A spraying drone's arm folds by 120° about an upright pivot 14 mm beside its axis, and this part locks it straight by hand, without tools or loose pieces. With x outward from the pivot along the open arm, the inner half has a male M50 x 2 thread from x = -18 to -3.5 and a 44 mm body behind it; the outer half is a 43.9 mm cylinder with a 47 mm collar from x = 26 to 29, a cross hole of 4.1 mm at x = 45, and a 52 mm stop ring at x = 84. The lock must pull the collar toward the thread against 49 N m of bending, not shake loose, and draw back far enough to free the joint, where its rim also stops the folded arm on the 44 mm body; it meets grit and chemicals, and 1,800 are needed a year.

A sleeve that slides back along the outer half and screws onto the inner one pulls the joint shut in line with the arm. I turn it from 6061-T6 tube, with thread and guide bore in one chucking so that they run true.

Drawn back against the stop ring, it reaches from x = 17.5 to 84. With 57 mm outside, its rim then meets the 44 mm body just as the arm reaches 120°. A travel of 32 mm brings the inner shoulder onto the collar, with 11 mm of thread engaged, or five and a half turns.

Behind the thread the bore opens to 54 mm, which leaves a 1.5 mm wall. Even if that wall alone carried the 49 N m as a tube, it would see only 14 MPa.

The 44 mm guide bore has a grease room between two lands. A groove in the tail takes an O-ring of 1.5 mm cord, whose drag keeps the thread from creeping. It sits at x = 81.5, so even when locked, at 49.5, it stays short of the cross hole.

CAD program (build123d, mm):

```python
"""Lock sleeve."""

from build123d import *

THREAD_D = 50
MOVING_END = 84
COLLAR_TO = 29
SLEEVE_D, SLEEVE_MOUTH, SLEEVE_CONE, SLEEVE_NECK, SLEEVE_BEAD = 57, 17.5, 66, 76, 80
NECK_D = 48.5
BEAD_D = 52
SLEEVE_THREAD_L, SLEEVE_RELIEF_D, SLEEVE_BORE, LOCK_TRAVEL = 13.5, 54, 44, 32
ORING_X = 81.5
ORING_GROOVE_D = 46.4
ORING_GROOVE_W = 2
GREASE_FROM, GREASE_TO, GREASE_D = 64, 71, 49.5  # a grease room between the sleeve's two guide lands


def face_of(points, plane=Plane.XY):
    return plane * Face(Wire.make_polygon([Vector(*p) for p in points]))


SLEEVE_SHOULDER = COLLAR_TO + LOCK_TRAVEL
SLEEVE_OUTSIDE = [(SLEEVE_MOUTH, SLEEVE_D / 2 - 0.3), (SLEEVE_MOUTH + 0.3, SLEEVE_D / 2), (SLEEVE_CONE, SLEEVE_D / 2), (SLEEVE_NECK, NECK_D / 2), (SLEEVE_BEAD, NECK_D / 2),
                  (SLEEVE_BEAD, BEAD_D / 2), (MOVING_END - 0.3, BEAD_D / 2), (MOVING_END, BEAD_D / 2 - 0.3)]
SLEEVE_INSIDE = [(SLEEVE_MOUTH, THREAD_D / 2 + 0.3), (SLEEVE_MOUTH + 0.3, THREAD_D / 2), (SLEEVE_MOUTH + SLEEVE_THREAD_L, THREAD_D / 2), (SLEEVE_MOUTH + SLEEVE_THREAD_L, SLEEVE_RELIEF_D / 2),
                 (SLEEVE_SHOULDER, SLEEVE_RELIEF_D / 2), (SLEEVE_SHOULDER, SLEEVE_BORE / 2 + 0.3), (SLEEVE_SHOULDER + 0.3, SLEEVE_BORE / 2),
                 (GREASE_FROM, SLEEVE_BORE / 2), (GREASE_FROM, GREASE_D / 2), (GREASE_TO, GREASE_D / 2), (GREASE_TO, SLEEVE_BORE / 2),
                 (ORING_X - ORING_GROOVE_W / 2, SLEEVE_BORE / 2), (ORING_X - ORING_GROOVE_W / 2, ORING_GROOVE_D / 2), (ORING_X + ORING_GROOVE_W / 2, ORING_GROOVE_D / 2),
                 (ORING_X + ORING_GROOVE_W / 2, SLEEVE_BORE / 2), (MOVING_END, SLEEVE_BORE / 2)]

with BuildPart() as sleeve:
    revolve(face_of([*SLEEVE_OUTSIDE, *reversed(SLEEVE_INSIDE)]), Axis.X)

result = sleeve.part
```
